Up to six cables run side by side along the edge of a drone's equipment floor and must not chafe or swing. Design the holder; four of them serve one aircraft, 80 a year.

The cables measure 5.5, 3, 2, 2, 5.5 and 5 mm, from the lowest to the highest. Along the drone's other side run only four, of 3, 2, 4 and 5 mm; the 4 mm one takes the place of the upper 5.5 mm one. They run in one upright plane, 12.5 mm from the inner face of a side wall. The floor is 1.5 mm aluminium and can be drilled; it curves up into the wall over the last 1.5 mm. About 60 mm of height is free.

The cables already carry their plugs when they are laid, so they cannot be threaded through holes. They come from the side away from the wall. Loads are only the cables' own weight under vibration, in dry to damp air.

Cables with plugs must go in sideways, so each gets a round seat with an open mouth towards the middle of the floor. The mouth is 0.8 of the cable's diameter: the soft jacket squeezes through and then stays in. Only the 4 mm cable on the drone's other side is too thin for its 5.5 mm seat: the mouth there is 4.4 mm, 0.4 mm wider than the bare cable, which would slip out, swing and chafe. So before it is laid, it is wound with self-fusing silicone tape to 5.5 mm, over a length of 20 mm at each of its two combs. It is then 1.1 mm wider than the mouth, and stays in like the 5.5 mm cables. The seat itself has 0.1 mm of clearance all round.

Seats stand one above the other in a plate 54 mm high, 16 mm deep and 6 mm thick, with centres at 11, 19, 24.5, 29.5, 37 and 48 mm over the floor. The back stays 2.5 mm off the wall, clear of the bend.

Two 1.7 mm holes in the foot take 2.2 mm tapping screws from below. They stand one behind the other, so the comb cannot turn.

The seats run straight through the thickness, so a mould would need slides only for the screw holes, but even that mould would not pay for 80 pieces a year. Sintered PA12 needs none, and is tough enough for cables to be pushed in and pulled out.

The part in CadQuery (millimetres):

```python
"""Cable comb. Stands on the equipment floor (the deck), whose top is z = 0, by a side wall whose inner face is y = 12.5.

The cables run along x at y = 0; each is pushed in from -y, through a mouth narrower than the cable that its seat is made for.
On the drone's other side the "minus" seat holds a 4 mm cable, wound with tape to 5.5 mm.
"""

import cadquery as cq

TAPPING_CORE = 1.7
PHASE_D = 5
SHEET = 1.5
TUB_Z = -22  # bottom of the cover under the floor; this height, DECK_Z, DECK_TOP and those in COMB_WAYS count from a level 14 mm over the floor
SHORT_POST = 8
DECK_Z = TUB_Z + SHORT_POST - SHEET  # the floor's underside
DECK_TOP = DECK_Z + SHEET
COMB = (6, 16, 54)
COMB_SCREWS = (-2, 6.5)
COMB_WAYS = {"plus": (-3, 5.5), "feed": (5, 3), "bus": (10.5, 2), "aerial": (15.5, 2), "minus": (23, 5.5), "motor": (34, PHASE_D)}  # height from that same level, and diameter, of the cable that each seat is made for

thick, wide, high = COMB
comb = (
    cq.Workplane("XY", origin=(0, 2, 0))
    .box(thick, wide, high, centered=(True, True, False))
    .edges("|X and >Z")
    .fillet(2)
)
for z, d in COMB_WAYS.values():
    way = cq.Workplane("YZ", origin=(0, 0, z - DECK_TOP))
    seat = way.circle(d / 2 + 0.1).extrude(thick, both=True)
    mouth = way.center(-wide / 2, 0).rect(wide, 0.8 * d).extrude(thick, both=True)
    comb = comb.cut(seat).cut(mouth)

screws = (
    cq.Workplane("XY")
    .pushPoints([(0, y) for y in COMB_SCREWS])
    .circle(TAPPING_CORE / 2)
    .extrude(6.5)
)

result = comb.cut(screws)
```
